- Job: frames and marks the recess where air and mains enter the side of a machine cabinet.
- Datum: the lower rear corner of the cabinet's flat side. Sizes are given forward, then up, in mm.
- The recess has corners at (75, 620), (410, 620), (215, 130) and (95, 130), each rounded 10 mm. It must stay fully open.
- Two skins meet in a horizontal seam at 670. The side ends at 720.
- A motor bracket juts out over the side's top edge from 255 to 345 forward, with its underside at 720.
- M4 screws that also hold the skins pass at (32, 40), (100, 660) and (250, 692).
- Keep clear of a switch at (697, 545) and a screw at (400, 40).
- It carries no load, but hands and plugs knock against it. Indoors.
- 60 a year.

A cover that carries nothing can be one flat sheet: 2 mm DC01, laser-cut and coated grey so that the supply point stands out from the skins.

The opening repeats the recess exactly, with the same 10 mm corners. The sheet runs from the side's lower edge up to 718, so it also covers the seam between the two skins. At the full 720 its top edge would touch the motor bracket; the 2 mm gap leaves room for the coat and for errors in the frame. Its rear edge stays 4 mm inside the cabinet's corner. The front edge slopes from 600 mm forward at the top to 323 mm at the bottom. This leaves a band of about 150 mm beside the recess and misses both the switch and the neighbouring screw. The four outer corners stand 2 mm proud where hands knock against them, so they are rounded 5 mm, and all edges are deburred before coating.

Three 4.5 mm holes use the screws that already hold the skins. They all lie in the rear 250 mm, and alone they would leave the front edge loose: part of it would be about 450 mm from the nearest screw, and a plug or its cord could catch behind it. Two more 4.5 mm holes, at (500, 540) and (360, 180), lie 30 mm in from that edge, and no part of it is more than about 200 mm from a screw. The frame's rails lie only behind the top and the bottom of the sheet, and screws there would leave the middle of the edge over 300 mm from one. So these two screws go into the lower skin, whose designer is asked for an M4 clinch nut at each place, in a 5.4 mm hole and flush with the skin's outer face.

CAD program (FreeCAD, mm):

```python
"""Surround, seen from outside. X runs toward the cabinet's rear and Y up; the brief's datum lies at (1200, 130)."""

import math

import FreeCAD as App
import Part
from FreeCAD import Vector


def pair(offset, middle=0):
    return middle - offset, middle + offset


CLEAR = {3: 3.4, 4: 4.5, 5: 5.5, 6: 6.6, 8: 9.0, 10: 11.0, 12: 13.5}
DEPTH = 1200
SKIRT = 130
TABLE_TOP = 850
SKIN = 2
FRAME_FRONT = SKIN
TUBE = 60
LOW_SCREWS, HIGH_SCREWS, TRIM_SCREWS = 170, 790, 822
SIDE_SCREW_Y = {LOW_SCREWS: (400, 800), HIGH_SCREWS: (100, 1100), TRIM_SCREWS: (250, 950)}
SURROUND = [(600, TABLE_TOP - 2, 5), (DEPTH - 4, TABLE_TOP - 2, 5), (DEPTH - 4, SKIRT, 5), (877, SKIRT, 5)]  # its top edge clears the motor bracket
SURROUND_NUTS = (700, 670), (840, 310)  # clinch nuts in the lower skin, which hold the front edge
RECESS = [(790, 750, 10), (1125, 750, 10), (1105, 260, 10), (985, 260, 10)]


def holes(points, d, depth):
    return [Part.makeCylinder(d / 2, depth, Vector(x, y, 0)) for x, y in points]


def prism(corners, depth):
    """An outline of (x, y, radius) corners, extruded upward."""
    points = [Vector(x, y, 0) for x, y, _ in corners]
    arcs = []
    for i, (_, _, radius) in enumerate(corners):
        corner = points[i]
        before = (points[i - 1] - corner).normalize()
        after = (points[(i + 1) % len(points)] - corner).normalize()
        half = before.getAngle(after) / 2
        setback = radius / math.tan(half)
        middle = (before + after).normalize() * (radius / math.sin(half) - radius)
        arcs.append((corner + before * setback, corner + middle, corner + after * setback))

    edges = []
    for i, (start, middle, end) in enumerate(arcs):
        edges.append(Part.Arc(start, middle, end).toShape())
        edges.append(Part.LineSegment(end, arcs[(i + 1) % len(arcs)][0]).toShape())
    return Part.Face(Part.Wire(edges)).extrude(Vector(0, 0, depth))


def side_screws(levels):
    legs = pair(DEPTH / 2 - FRAME_FRONT - TUBE / 2, DEPTH / 2)
    return [(y, z) for z in levels for y in SIDE_SCREW_Y[z] + (legs if z == LOW_SCREWS else ())]


def surround_screws():
    return [p for p in side_screws(SIDE_SCREW_Y) if p[0] > 900] + list(SURROUND_NUTS)


plate = prism(SURROUND, SKIN)
plate = plate.cut(prism(RECESS, SKIN))
for hole in holes(surround_screws(), CLEAR[4], SKIN):
    plate = plate.cut(hole)

result = plate
Part.show(result)
```
